The top shelf of a robot is a bare 4.76 mm aluminium plate. Its rear edge needs a piece underneath that stiffens it and hides screw heads from view.

Datum: middle of the shelf's rear edge, at its underside; x forward.

- The rear edge runs straight to y = ±150. From there the sides slant forward and outward to x = 90, y = ±212. The corners between are rounded to 55 mm.
- Two uprights begin at x = 94, outside y = ±214.
- The shelf rests on two blocks, one at each upright. They are 19 mm high, begin at x = 96.6 and reach from y = ±186 outward.
- Radio screws: M4 heads, 2.2 mm high, at x = 41, y = ±55.
- The piece is welded to the shelf, and both are painted together. Leave a small, even overhang of the shelf for the weld's tidy look.

Load: a hand that leans on the middle of the rear edge, 200 N. 40 a year.

A strip on edge is the lightest way to stiffen a plate's rim. It is 25 mm high and 1.9 mm thick. The shelf rests on its blocks, 372 mm apart, so 200 N in the middle gives 200 x 372/4 = 18,600 N mm. The strip alone would see 18,600/198 = 94 MPa. That is too much, because the weld's heat softens 5052-H32 to its annealed state, which yields at about 65 MPa. But the weld also makes the shelf's rim work with the strip. With 50 mm of the shelf's width the section has 11,700 mm4, and the strip's lower edge, 24.9 mm from the neutral axis, sees 18,600 x 24.9/11,700 = 40 MPa. So the two hold together. It also welds well to the aluminium shelf.

The strip follows the edge, 5 mm inside it. The shelf's corners have a radius of 55 mm, so the strip's outside must have about 50 to keep that overhang even. Its inside radius is 48 mm. That is far too large for one fold, so both corners, of about 55°, are rolled.

Each end stops at about y = ±208, clear of the uprights and 2.7 mm behind the shelf's blocks. The 25 mm height hides the 2.2 mm screw heads.

There are no holes or tabs: a jig holds the strip for welding.

The model, in FreeCAD:

```python
"""Head rear skirt.

The origin lies 302 mm ahead of the brief's datum, at the same height: the shelf's rear edge is at x = -302.
"""

import math

import FreeCAD as App
import Part
from FreeCAD import Vector

SKIN = 1.9
HALF = 212  # half the shelf's greatest width
SKIRT_H = 25
SKIRT_IN = 5
HEAD_SHELF_REAR = [(-212, HALF), (-302, 150)]
HEAD_SHELF_ROUND = (55, 35)


def mirrored(half):
    """An outline or a line from its left half."""
    return [Vector(x, y, 0) for x, y in half if y] + [Vector(x, -y, 0) for x, y in half[::-1] if y]


def beside(points, gap):
    """The line that runs gap to the left of this one."""
    lefts = [Vector(0, 0, 1).cross(b - a).normalize() for a, b in zip(points, points[1:])]
    return [p + (m + n) * (gap / (1 + m.dot(n))) for p, m, n in zip(points, lefts[:1] + lefts, lefts + lefts[-1:])]


def rounded(points, radius):
    """The edges of an open line with its corners rounded."""
    edges, start = [], points[0]
    for a, p, b in zip(points, points[1:], points[2:]):
        u, v = (a - p).normalize(), (b - p).normalize()
        half_angle = u.getAngle(v) / 2
        setback = radius / math.tan(half_angle)
        middle = p + (u + v).normalize() * (radius / math.sin(half_angle) - radius)
        edges.append(Part.LineSegment(start, p + u * setback).toShape())
        edges.append(Part.Arc(p + u * setback, middle, p + v * setback).toShape())
        start = p + v * setback
    edges.append(Part.LineSegment(start, points[-1]).toShape())
    return edges


def folded(points, t, radius):
    """The section of a folded sheet: points run along one face, and the metal lies to their left.

    All folds turn left, with radius on the inside.
    """
    other = beside(points, t)
    edges = rounded(points, radius + t)
    edges.append(Part.LineSegment(points[-1], other[-1]).toShape())
    edges += rounded(other[::-1], radius)
    edges.append(Part.LineSegment(other[0], points[0]).toShape())
    return Part.Face(Part.Wire(edges))


edge = HEAD_SHELF_REAR
radius = HEAD_SHELF_ROUND[0]

line = mirrored(edge)
section = folded(beside(line, SKIRT_IN), SKIN, max(round(radius - SKIRT_IN - SKIN), SKIN))
strip = section.extrude(Vector(0, 0, -SKIRT_H))

result = strip
Part.show(result)
```
